Fourteen magnets turn round the stator of a small drone motor. Your ring holds them from outside and closes their magnetic circuit.

Heights are in mm above the motor's mounting face. The magnets stand from 8.5 to 17.5, each 4.5 wide and 1.1 thick, their inner faces on a 28.4 diameter. They give about 1.07 T in the air gap and alternate in polarity. Above them, an aluminium cap enters your ring with a 30.56 spigot and stops it with a shoulder at 19; the cap's rim will be turned to match your outside diameter. Cap and magnets are glued. Leave a place under the magnets for dabs of balancing paste. The motor's leads pass below in a sleeve, up to 3.5. It turns at 22,000 rpm outdoors, and every gram counts. Yearly need: 6,000.

The flux decides the wall. Half of each magnet's flux turns either way through the ring, so with no spread beyond the magnets' ends the steel carries 1.07 x 4.5 / 2 / 1.4 = 1.7 T at a 1.4 mm wall. A 1.0 mm wall would have to carry 2.4 T and would saturate. Aluminium would be lighter but carries no flux, so mild steel it is.

With a bore of 30.6 mm for magnets and spigot, the outside becomes 33.4 mm. Spinning stress is no issue: the rim moves at 37 m/s, which gives 7,850 x 37² = 11 MPa, and the magnets add about a third.

The ring runs from 7 to 19 mm. The 1.5 mm below the magnets takes the paste, and the ring stays 3.5 mm clear of the leads.

It is turned from tube, which wastes little steel, inside and out in one chucking, so that the wall is even and the ring starts nearly balanced. A small lead-in at each end of the bore helps magnets and spigot in. Paint keeps rust off the outside and the lower end. The bore and the top face are masked: the spigot has only 0.02 mm a side, which a coat of paint would fill, and the glue needs bare steel. A film of the same glue then covers what stays bare between and below the magnets.

The model, in OpenSCAD:

```openscad
// Rotor ring.

$fn = 96;

BELL_D = 33.4;
STATOR_D = 28;
AIR_GAP = 0.2;
MAGNET_T = 1.1;
RING_Z = 7;
RING_TOP = 19;
RING_EDGE = 0.2;
RING_LEAD_IN = 0.6;
RING_BORE = STATOR_D + 2 * (AIR_GAP + MAGNET_T);  // leaves 1.4 of steel behind the magnets, which returns their flux at under 1.7 T
CHAMFER = 0.3;

outer = BELL_D / 2;
inner = RING_BORE / 2;
edge = RING_EDGE;

module ring() {
    rotate_extrude()
        polygon([
            [inner, RING_Z + RING_LEAD_IN],
            [inner + CHAMFER, RING_Z],
            [outer - edge, RING_Z],
            [outer, RING_Z + edge],
            [outer, RING_TOP - edge],
            [outer - edge, RING_TOP],
            [inner + CHAMFER, RING_TOP],
            [inner, RING_TOP - CHAMFER]
        ]);
}

ring();
```
